Please design the fixed half of a small clasp, 30,000 a year, for the outside of a 9 mm pine rail, 24 mm from rim to bottom edge with its panel. It carries a swinging hasp, 14.5 mm wide, on a 1.5 mm pin. Measured from the rim and the rail's face, the pin is 3.5 mm down and 3.6 mm out. The hasp's cheeks start 4.2 mm either side of the middle.

It also houses a flat T-shaped spring, 0.7 mm thick, 18 mm long and 6 mm wide, with arms 11 mm across and 3.5 mm wide that press on the cheeks from the rail side. The spring's tail needs a stop 20 mm down and 5.0 mm out. Behind its middle goes a bought 1.5 mm rivet, 8 mm between its heads once set, centred 13.8 mm down and 2.5 mm out. A tug on the box puts 50 N on the pin, away from the rail's bottom edge. It should look like brass without the price.

One strip can be bearing, spring housing and mounting plate if its middle is folded up into a box. I use 0.8 mm mild steel, folded in a progressive die and brass plated. The box is 8 mm wide, which suits the rivet and leaves 0.2 mm to each cheek, and 5.8 mm high, so the inside of its front is the tail's stop at 5.0 mm.

The 1.6 mm holes for pin and rivet are drilled in line after folding, located from the inside of that front, because their distance from it sets the spring's bend. An opening 12 mm wide lets the spring's arms out at both sides. Only 0.4 mm of steel is left between it and the pin's hole; I accept that, as the pull is only 25 N a side.

The wings are 28 mm across. Their screws are 21 mm apart, so 4.9 mm heads stay 0.8 mm clear of the hasp.

The model, in CadQuery:

```python
"""Clasp plate. A hat section with two wings; the rim lies on y = 0."""

import math

import cadquery as cq

TRUSS_HOLE = 2.3
FITTING_L, FITTING_R, PLATE_T = 28, 3, 0.8
FITTING_PITCH, FITTING_DROP = 21, 7  # the wings' screws: their distance apart, and down from the rim
BEND_R, ROOT_R = 0.5, 0.5  # inside the bends, and in punched corners
BOX_W, BOX_H, BOX_TOP = 8, 5.8, 0.5  # the middle of the clasp plate is folded to a box for the spring
BOX_END, WING_END = 20.5, 11
WING = [(BOX_W / 2 + 2, -BOX_END), (FITTING_L / 2, -WING_END), (FITTING_L / 2, -BOX_TOP)]
PIVOT_DROP, PIVOT_OUT = 3.5, 3.6
CLASP_PIN_D = 1.5
CLASP_BORE = 1.6
SPRING_L, SPRING_T = 18, 0.7
ARMS_W, ARMS_L = 11, 3.5
SPRING_DROP, SPRING_SLOPE, FULCRUM = 20, 9.4, 6.5  # the tail's place, its slant, and the rivet's distance from it
SLOPE_COS, SLOPE_SIN = math.cos(math.radians(SPRING_SLOPE)), math.sin(math.radians(SPRING_SLOPE))
SPRING_SEAT = cq.Plane(origin=(0, -SPRING_DROP, BOX_H - PLATE_T), xDir=(0, SLOPE_COS, -SLOPE_SIN),
                       normal=(0, -SLOPE_SIN, -SLOPE_COS))
RIVET_AT = SPRING_SEAT.toWorldCoords((FULCRUM, 0, SPRING_T + CLASP_PIN_D / 2))
RIVET_HOLE = RIVET_AT - SPRING_SEAT.zDir * ((CLASP_BORE - CLASP_PIN_D) / 2)  # the spring holds the rivet against the hole's far side
BOX_HOLES = [(-PIVOT_DROP, PIVOT_OUT), (RIVET_HOLE.y, RIVET_HOLE.z)]
PORT_W = ARMS_W + 1
PORT = [SPRING_SEAT.toWorldCoords((along, 0, -0.1)).toTuple()[1:] for along in (SPRING_L - ARMS_L - 0.4, SPRING_L + 0.2)]


def both_sides(rows):
    """An outline that is symmetric about x = 0, from its right half."""
    return [*rows, *((-x, y) for x, y in reversed(rows))]


def hat(base, brim, side, top, brim_r, top_r):
    """A solid hat section, rounded where the sides meet the brim and the top."""
    return (
        cq.Workplane("XZ")
        .polyline(both_sides([(FITTING_L, base), (FITTING_L, brim), (side, brim), (side, top)]))
        .close()
        .extrude(BOX_END)
        .edges("|Y").edges("not (<X or >X)").edges("<Z").fillet(brim_r)
        .edges("|Y and >Z").fillet(top_r)
    )


side, inner, outer = BOX_W / 2, BEND_R, BEND_R + PLATE_T
section = hat(0, PLATE_T, side, BOX_H, inner, outer).cut(
    hat(-1, 0, side - PLATE_T, BOX_H - PLATE_T, outer, inner)
)

wings = (
    cq.Workplane("XY")
    .polyline(both_sides(WING))
    .close()
    .extrude(BOX_H)
    .edges("|Z and <Y").fillet(ROOT_R)
    .edges("|Z").edges("<X or >X").fillet(FITTING_R)
    .pushPoints([(-FITTING_PITCH / 2, -FITTING_DROP), (FITTING_PITCH / 2, -FITTING_DROP)])
    .circle(TRUSS_HOLE / 2)
    .cutBlind(BOX_H)
)

(low, _), (high, _) = PORT
floor_port = (
    cq.Workplane("XY", origin=(0, (low + high) / 2, 0))
    .rect(PORT_W, high - low)
    .extrude(outer)
    .edges("|Z").fillet(ROOT_R)
)
side_port = (
    cq.Workplane("YZ", origin=(-side, 0, 0))
    .polyline([(low, 0), *PORT, (high, 0)])
    .close()
    .extrude(BOX_W)
    .edges("|X").edges("not <Z").fillet(ROOT_R)
)
bores = (
    cq.Workplane("YZ", origin=(-side, 0, 0))
    .pushPoints(BOX_HOLES)
    .circle(CLASP_BORE / 2)
    .extrude(BOX_W)
)

result = section.intersect(wings).cut(floor_port).cut(side_port).cut(bores)
```
